Each front wing of our drone plugs into the fuselage with a carbon tube, 25 mm outside and 20.1 mm inside. The tube's inner end sits in a metal socket and reaches 119 mm deep into it. When the wing lifts, the socket prises that end with 7 kN up and down, at ultimate load.

Wrapped carbon is weak in shear across its wall, and it can crush or split just there. Design a reinforcement for the inside of the tube. Datum is the tube's inner end.

The tube is 478 mm long and its bore is empty. The reinforcement stays in for good. It must not stop abruptly at the socket's mouth, where bending is greatest. Wings are taken off and put on for every transport. Two per aircraft, 120 a year.

The tube needs a lining that is good in shear. I bond in a length of 6061-T6 tube, 20 mm outside with a 1.5 mm wall. It is a stock size and leaves 0.05 mm all round for epoxy in the 20.1 mm bore. Sawing it to length isn't enough, though. Stock tube can run 0.1 mm over size, and then it won't go in. Bare aluminium also corrodes against carbon once damp gets in, which loosens the bond, and so thin a film can't be trusted to keep them apart. So I have each piece deburred with a 0.3 mm chamfer on every edge, sanded down to 20.0 mm wherever it is thicker, so that the epoxy keeps its room, and then anodised 10 µm thick, unsealed so that the epoxy grips. That adds only about 0.01 mm to the diameter. The chamfer also leads the piece into the bore. The carbon's bore is roughened and degreased before bonding.

The wall's section is 87 mm². If it took the whole 7 kN alone, the peak shear would be 2 x 7,000 / 87 = 160 MPa, under the alloy's shear strength of about 205. The carbon takes part of it, so the real figure is lower.

It is 150 mm long from the tube's inner end. That lines all 119 mm in the socket and goes 31 mm past its mouth, so the step in stiffness lies outside the place where the tube is clamped and prised. A solid plug would add weight where it does little.

The model, in build123d:

```python
"""Front ferrule."""

import math
from bisect import bisect
from dataclasses import dataclass
from functools import cache, cached_property
from build123d import *

BOND = 0.1
SNUG = 0.03
DRAFT = 1.5  # degrees, where a moulding meets its parting
EDGE = 0.75  # half thickness of a trailing edge
HULL = [(0, 4, 472, 467, 463, 20), (4, 21, 485, 467, 452, 20), (15, 43, 501, 467, 438, 20), (35, 67, 520, 467, 421, 20),
        (60, 90, 538, 467, 405, 20), (100, 116, 561, 467, 388, 19), (150, 139, 584, 467, 376, 18), (220, 161, 610, 467, 367, 15),
        (300, 178, 633, 467, 363, 12), (500, 201, 674, 469, 359, 5), (800, 211, 702, 473, 357, 0), (1100, 206, 702, 477, 354, 0),
        (1400, 190, 682, 480, 351, 0), (1700, 167, 652, 483, 350, 0), (2000, 139, 622, 486, 358, 0), (2300, 111, 597, 488, 377, 0),
        (2590, 88, 578, 490, 402, 0)]
HULL_FULL = (0.58, 0.72)  # fullness of the section above and below the chine; 0.55 is an ellipse
UPPER = (0.1, 0.32, 0.6)
LOWER = (0.03, 0.14, 0.22)
FRONT_ROWS = [(90, 116, 850, 0.72), (170, 138, 800, 0.68), (235, 146, 725, 0.7), (300, 149, 605, 0.77), (350, 149, 520, 0.85),
              (400, 147, 460, 0.93), (450, 142, 423, 0.99), (500, 133, 403, 1), (550, 123, 388, 1), (600, 112, 373, 1), (900, 50, 283, 1),
              (1300, -31, 163, 1), (1600, -92, 73, 1), (1660, -101, 55, 1), (1700, -90, 43, 1), (1730, -62, 34, 1), (1750, -30, 28, 1),
              (1770, 9, 22, 1)]
BLEND, BLEND_SHARE = (26, 7), 0.7  # where a wing meets the fuselage: length and height; the share of a short stub that it may take
BOOM_X = 1035
FERRULE = 150
STUB_GAP = 1.4


def sin(degrees):
    return math.sin(math.radians(degrees))


def cos(degrees):
    return math.cos(math.radians(degrees))


def tan(degrees):
    return math.tan(math.radians(degrees))


def faired(rows, x):
    """The row at x, on curves that pass through the given rows and never overshoot them."""
    k = min(max(bisect([r[0] for r in rows], x) - 1, 0), len(rows) - 2)
    step = rows[k + 1][0] - rows[k][0]
    t, out = (x - rows[k][0]) / step, []
    for i in range(1, len(rows[0])):
        rates = [(rows[j + 1][i] - rows[j][i]) / (rows[j + 1][0] - rows[j][0]) for j in (max(k - 1, 0), k, min(k + 1, len(rows) - 2))]
        p, q = (2 * a * b / (a + b) * step if a * b > 0 else 0 for a, b in zip(rates, rates[1:]))
        out.append((1 + 2 * t) * (1 - t) ** 2 * rows[k][i] + t * (1 - t) ** 2 * p + t * t * (3 - 2 * t) * rows[k + 1][i] + t * t * (t - 1) * q)
    return out


def steepness(rows, x):
    """For each column, how much thicker a wall is across the section than square to the surface."""
    return [math.hypot(1, b - a) for a, b in zip(faired(rows, x - 0.5), faired(rows, x + 0.5))]


def spread(a, b, count):
    """Stations from a to b, closer together at both ends."""
    return [a + (b - a) * (1 - cos(180 * k / count)) / 2 for k in range(count + 1)]


def steps(a, b, count):
    return [a + (b - a) * k / count for k in range(count + 1)]


def solve(f, lo, hi):
    """Where f changes its sign between lo and hi."""
    rising = f(hi) > f(lo)
    for _ in range(30):
        mid = (lo + hi) / 2
        lo, hi = (lo, mid) if (f(mid) > 0) == rising else (mid, hi)
    return lo


def bezier(poles, t):
    return tuple(sum(w * p[i] for w, p in zip(((1 - t) ** 3, 3 * t * (1 - t) ** 2, 3 * t * t * (1 - t), t ** 3), poles)) for i in (0, 1))


def hull_poles(y, wall=0):
    """Poles (x, z) of the fuselage's upper and lower quarter at y, from the parting to the chine, a wall's thickness inside the skin."""
    (w, top, chine, belly, lean), slant = faired(HULL, y), steepness(HULL, y)
    w, top, belly = w - wall * slant[0] / cos(lean), top - wall * slant[1], belly + wall * slant[3]
    start = -0.5 * bool(wall)
    return [[(start, z), (full * w, z - math.copysign(full * w * tan(DRAFT), z - chine)),
             (w - min(full * abs(z - chine), 0.5 * w) * tan(lean), chine + full * (z - chine)), (w, chine)] for z, full in zip((top, belly), HULL_FULL)]


def hull_x(y, z, wall=0):
    """Half width of the fuselage at that height."""
    upper, lower = hull_poles(y, wall)
    poles = upper if z > upper[3][1] else lower
    return bezier(poles, solve(lambda t: bezier(poles, t)[1] - z, 0, 1))[0]


def skin_height(rows, shape, x, y, wall=0):
    """Height of a wing's or fin's skin over its chord plane; with a wall, of the skin's inner face."""
    nose, tail, share = faired(rows, x)
    chord, (high, peak, straight) = tail - nose, shape
    bend = high * share / ((straight - peak) * (2 - straight - peak))

    def outer(d):
        s = max(d, 0) / chord
        if s < peak:
            return (EDGE + high * share * chord) * (1 - (1 - s / peak) ** 2) ** 0.56
        return EDGE + chord * (high * share - bend * (s - peak) ** 2 if s < straight else 2 * bend * (straight - peak) * (1 - s))
    sweep = steepness(rows, x)[0]
    return min(outer(y - nose + wall * sweep * sin(a)) - wall * cos(a) for a in range(-90, 30, 6)) if wall else outer(y - nose)


def aerofoil(rows, shape, start, end, wall=0, count=44):
    """One side of a wing or fin, along x and above z = 0, or the room inside it."""
    def section(x):
        nose, tail, _ = faired(rows, x)
        if wall:
            nose, tail = nose + wall * steepness(rows, x)[0], solve(lambda y: skin_height(rows, shape, x, y, wall) + 0.5, (nose + tail) / 2, tail)
        ys = [nose + (tail - nose) * (1 - cos(90 * k / 18)) for k in range(19)]
        points = [(x, nose, -0.5 * bool(wall)), *((x, y, skin_height(rows, shape, x, y, wall)) for y in ys[1:])]
        rim = [points[-1], points[0]] if wall else [points[-1], (x, tail, 0), points[0]]
        return Wire([Edge.make_spline(points, parameters=list(range(19))), *(Edge.make_line(a, b) for a, b in zip(rim, rim[1:]))])
    return Solid.make_loft([section(x) for x in spread(start, end, count)])


def hollow_to(rows, shape, wall):
    """The station at which the tip becomes solid."""
    return solve(lambda x: (r := faired(rows, x))[2] * shape[0] * (r[1] - r[0]) + EDGE - wall - 0.6, rows[-6][0], rows[-1][0] - wall)


@dataclass(frozen=True, eq=False)
class Wing:
    """A left wing. Its sizes are in its own frame: x along the span, y aft, z square to the chord plane."""
    name: str
    rows: list
    pivot: tuple  # y and z at which the chord plane crosses the aircraft's middle
    dihedral: float
    incidence: float
    root: int  # the seam
    fairing_joint: int  # y
    spar: tuple  # y at the root rib, then x and y of its outer end
    caps: int  # x at which the spar's caps end
    joiner: tuple  # y, z, diameter, outer end
    joiner_bore: int
    ferrule_wall: float
    carry: int  # length of the block that joins the pair
    locks: tuple  # y of the two root pins
    plug: int  # y of the root connector
    windows: tuple  # from and to, of the root ribs' lightening holes
    ribs: tuple  # x of the ribs behind the spar
    flaps: tuple  # for each control surface: x of its inner end, x of its servo
    flap_length: int
    boom_screw: int  # y in the aircraft
    boom_plug: int
    hardpoint: float  # z of its underside

    @cached_property
    def place(self):
        return Pos(0, *self.pivot) * Rot(0, -self.dihedral, 0) * Rot(-self.incidence, 0, 0) * Pos(0, -self.pivot[0], 0)

    def point(self, x, y, z=0):
        return (self.place * Pos(x, y, z)).position

    def own(self, point):
        return (self.place.inverse() * Pos(point)).position

    def height(self, up, x, y, wall=0):
        return up * skin_height(self.rows, UPPER if up > 0 else LOWER, x, y, wall)

    @cache
    def body(self, up, wall=0):
        """The upper (1) or lower (-1) half from the root to the tip, or the room inside it."""
        shape = UPPER if up > 0 else LOWER
        half = aerofoil(self.rows, shape, self.root - 15 - wall, hollow_to(self.rows, shape, wall) if wall else self.rows[-1][0], wall)
        return half if up > 0 else half.mirror(Plane.XY)

    def outline(self, x, wall=0):
        """Points round the section at x, or round the room in it: from the trailing edge over the top and the nose, and back underneath."""
        nose, tail, _ = faired(self.rows, x)
        if wall:
            nose, tail = nose + wall * steepness(self.rows, x)[0], solve(lambda y: self.height(1, x, y, wall) - self.height(-1, x, y, wall) - 2 * EDGE, (nose + tail) / 2, tail)
        ys = [nose + (tail - nose) * (1 - cos(90 * k / 14)) for k in range(1, 15)]
        return [*(Vector(x, y, self.height(1, x, y, wall)) for y in ys[::-1]), Vector(x, nose, 0), *(Vector(x, y, self.height(-1, x, y, wall)) for y in ys)]

    def off_hull(self, point):
        """How far a point stands out from the fuselage's side."""
        x, y, z = self.point(*point)
        return x - hull_x(y, z)

    def fairing(self, wall=0):
        """The wing from inside the fuselage out to the root seam, swelling into a blend all round; or the room inside it."""
        end = self.root - STUB_GAP
        lengths = [min(BLEND[0], BLEND_SHARE * self.off_hull(p)) for p in self.outline(end)]

        def section(x):
            points, swollen = self.outline(x, wall), []
            for k, (p, length) in enumerate(zip(points, lengths)):
                along = sum(((b - a).normalized() for a, b in zip(points[max(k - 1, 0):k + 1], points[max(k, 1):k + 2])), Vector()).normalized()
                depth = min(max(1 - (self.off_hull(p) + wall) / length, 0), 2)
                swollen.append(p + Vector(0, along.Z, -along.Y) * BLEND[1] * length / BLEND[0] * (depth ** 2 if depth < 1 else 2 - (2 - depth) ** 2))
            upper, lower = swollen[0], swollen[-1]
            return Wire([Edge.make_spline(swollen, parameters=list(range(len(swollen)))),
                         Edge.make_three_point_arc(lower, (upper + lower) / 2 + Vector(0, 0.4 * (upper - lower).length, 0), upper)])
        return Solid.make_loft([section(x) for x in steps(self.rows[0][0], end, 22)])

    def under_saddle(self):
        """The whole section at the boom, grown by the bond line, in the aircraft's frame."""
        def section(x):
            nose, tail, _ = faired(self.rows, x)
            ys = [nose + (tail - nose) * (1 - cos(90 * k / 18)) for k in range(1, 19)]
            upper, lower = ([(x, y - SNUG, self.height(up, x, y) + up * SNUG) for y in ys] for up in (1, -1))
            points = [*upper[::-1], (x, nose - 2 * BOND, 0), *lower]
            return Wire([Edge.make_spline(points, parameters=list(range(37))), Edge.make_line(points[-1], points[0])])
        return self.place * Solid.make_loft([section(x) for x in steps(BOOM_X - 45, BOOM_X + 45, 4)])


FRONT = Wing("front", FRONT_ROWS, pivot=(200, 483), dihedral=-4.35, incidence=5.5, root=235, fairing_joint=448, spar=(285, 1640, -40), caps=1450, joiner=(205, 9.5, 25, 488),
             joiner_bore=20, ferrule_wall=1.5, carry=260, locks=(372, 455), plug=326, windows=((228, 274), (388, 439), (471, 530), (536, 590)),
             ribs=(1064, 1350, 370, 492, 790), flaps=((510, 640),), flap_length=440, boom_screw=122, boom_plug=160, hardpoint=414.5)
wing = FRONT
d = wing.joiner_bore  # sanded down to this where the stock is thicker, then anodised 10 µm thick, unsealed
bore = wing.joiner_bore - 2 * wing.ferrule_wall
length = FERRULE
down = False
deburr = 0.3  # chamfer on every edge

with BuildPart() as tube:
    with BuildSketch():
        Circle(d / 2)
        if bore:
            Circle(bore / 2, mode=Mode.SUBTRACT)
    extrude(amount=-length if down else length)
    chamfer(tube.edges().filter_by(GeomType.CIRCLE), deburr)

result = tube.part
```
